An upright shaft turns the die of a pellet mill from a crown gear below. Please design it. Heights are measured from the foot of its bearing housing.

- Crown hub: −131 to −81, bore Ø30, two 8 × 7 × 40 keys; under it a 5 mm washer and two M30 × 1.5 round nuts, 7 mm each.
- 1 mm shim, then a 6206 bearing from −80 to −64.
- Seal lip for Ø35 between 31 and 39.
- 30207 bearing, 50 to 68.25, which takes the thrust on its upper face.
- Throwing disc from 88 to 126 and die from 126 to 154: bore Ø30, two common 8 × 7 × 50 square-ended keys. Above them are a 5 mm washer, a lock washer and an M25 × 1.5 round nut, up to 167.3.
- The roller spider may come down to 169.

Rollers press the die down with 9 kN. Torque is 167 N m at 341 rpm, four hours a day. Build rate: 1,000 a year.

The shaft carries torque from end to end, and the rollers' thrust only from the die to the 30207. It is turned from tempered 42CrMo4, and the bearing seats and the seal's land are ground between centres.

A Ø44 collar from 68.25 to 88 passes the thrust on. Its lower face touches the bearing's inner ring from Ø38, past the ring's 1.5 mm corner, to Ø44. That is about 390 mm², so 9 kN gives 23 N/mm².

Hub and 6206 share a Ø30 length with no step or groove between them. The round nuts clamp both against one shoulder, whose R1 fillet softens the notch. The hub's keyseats end 8 mm below the bearing, away from that shoulder.

Two keyseats, each 4 mm deep, leave a Ø22 core. Even alone it would see only 16 × 167,000/(π × 22³) = 80 N/mm² in torsion; the gear's side force adds bending.

The die's keyseats run out at the top of the seat, so square-ended keys fit. The Ø30 seat stops at 153, 1 mm below the die's face; the nut therefore clamps the die and not the shaft. The end at 168 stays under the spider.

CAD program (CadQuery, mm):

```python
"""Main shaft."""

import cadquery as cq

THRUST_BEARING = (35, 72, 18.25, 17, 15)
TIGHT = 0.007
PARTING = 154
QUILL_L = 80
CUP_Z = 50
NECK_SEAL_Z = 31
RADIAL_BEARING = (30, 62, 16, 40.2)
COLLAR_D = 44
COLLAR_TOP = 88
DIE_BORE = 30
DIE_THREAD = 25
HUB_BORE = 30
HUB_PLAY = 0.01
HUB_L = 50
KEY_W = 8
KEY_H = 7
KEY_SINK = 4
DIE_KEY_L = 50
HUB_KEY_L = 40
KEY_ANGLES, TAB_ANGLE = (0, 180), 90  # die and crown hub have two keys each
LOCK_THREAD = 30
LOCK_THREAD_L = 22
THREAD_RELIEF = (1.2, 3)
TAB_GROOVE = (5, 2.5, 13)
RING_CORNER = 1
SHAFT_SHOULDER, HUB_SEAT_END, DIE_SEAT_END = RADIAL_BEARING[2] - QUILL_L, -QUILL_L - HUB_L, PARTING - 1
SHAFT_BOTTOM, SHAFT_TOP, COLLAR_Z = HUB_SEAT_END - LOCK_THREAD_L, PARTING + 14, CUP_Z + THRUST_BEARING[2]
DIE_KEY_Z, HUB_KEY_Z = DIE_SEAT_END - DIE_KEY_L / 2, HUB_SEAT_END + 2 + HUB_KEY_L / 2


def groove(r, z, length, width, angle):
    """An upright slot cutter that faces outward at that angle, its floor r from the axis."""
    return (
        cq.Workplane("YZ", origin=(r, 0, z))
        .slot2D(length, width, 90)
        .extrude(KEY_H)
        .rotate((0, 0, 0), (0, 0, 1), angle)
    )


def keyseat(body, d, z, length, angles=(0,)):
    for angle in angles:
        body = body.cut(groove(d / 2 - KEY_SINK, z, length, KEY_W, angle))
    return body


bottom, top, collar, (relief, relief_l) = SHAFT_BOTTOM, SHAFT_TOP, COLLAR_Z, THREAD_RELIEF
hub, lower, upper, die = HUB_BORE / 2 - HUB_PLAY, RADIAL_BEARING[0] / 2 + TIGHT, THRUST_BEARING[0] / 2 + TIGHT, DIE_BORE / 2 - 0.02
lock, shank, thread = LOCK_THREAD / 2, THRUST_BEARING[0] / 2 - 0.1, DIE_THREAD / 2

# From below: M30 x 1.5, the seats of hub and 6206 with no step or groove between them, the 6206's filleted shoulder,
# the seal's land and the 30207 seat, collar, die seat, M25 x 1.5
part = (
    cq.Workplane("XZ")
    .moveTo(0, bottom)
    .lineTo(lock - 1, bottom)
    .lineTo(lock, bottom + 1)
    .lineTo(lock, HUB_SEAT_END - relief_l)
    .lineTo(lock - relief, HUB_SEAT_END - relief_l)
    .lineTo(lock - relief, HUB_SEAT_END)
    .lineTo(hub - 0.5, HUB_SEAT_END)
    .lineTo(hub, HUB_SEAT_END + 0.5)
    .lineTo(hub, -QUILL_L - 1)
    .lineTo(lower, -QUILL_L)
    .lineTo(lower, SHAFT_SHOULDER - RING_CORNER)
    .tangentArcPoint((RING_CORNER, RING_CORNER))
    .lineTo(shank, SHAFT_SHOULDER)
    .lineTo(shank, NECK_SEAL_Z - 5)
    .lineTo(upper, NECK_SEAL_Z - 2)
    .lineTo(upper, collar)
    .lineTo(COLLAR_D / 2, collar)
    .lineTo(COLLAR_D / 2, COLLAR_TOP - 1)
    .lineTo(COLLAR_D / 2 - 0.5, COLLAR_TOP)
    .lineTo(die, COLLAR_TOP)
    .lineTo(die, DIE_SEAT_END - 1)
    .lineTo(die - 1, DIE_SEAT_END)
    .lineTo(thread - relief, DIE_SEAT_END)
    .lineTo(thread - relief, DIE_SEAT_END + relief_l)
    .lineTo(thread, DIE_SEAT_END + relief_l)
    .lineTo(thread, top - 1)
    .lineTo(thread - 1, top)
    .lineTo(0, top)
    .close()
    .revolve(360, (0, 0, 0), (0, 1, 0))
)
part = keyseat(part, DIE_BORE, DIE_KEY_Z, DIE_KEY_L + KEY_W, KEY_ANGLES)  # these run out at the seat's end, for square-ended keys
part = keyseat(part, HUB_BORE, HUB_KEY_Z, HUB_KEY_L, KEY_ANGLES)  # these end inside the hub, well short of the bearing
# Groove for the tab of the MB5 lock washer
width, depth, length = TAB_GROOVE
part = part.cut(groove(thread - depth, top, 2 * length, width, TAB_ANGLE))

result = part
```
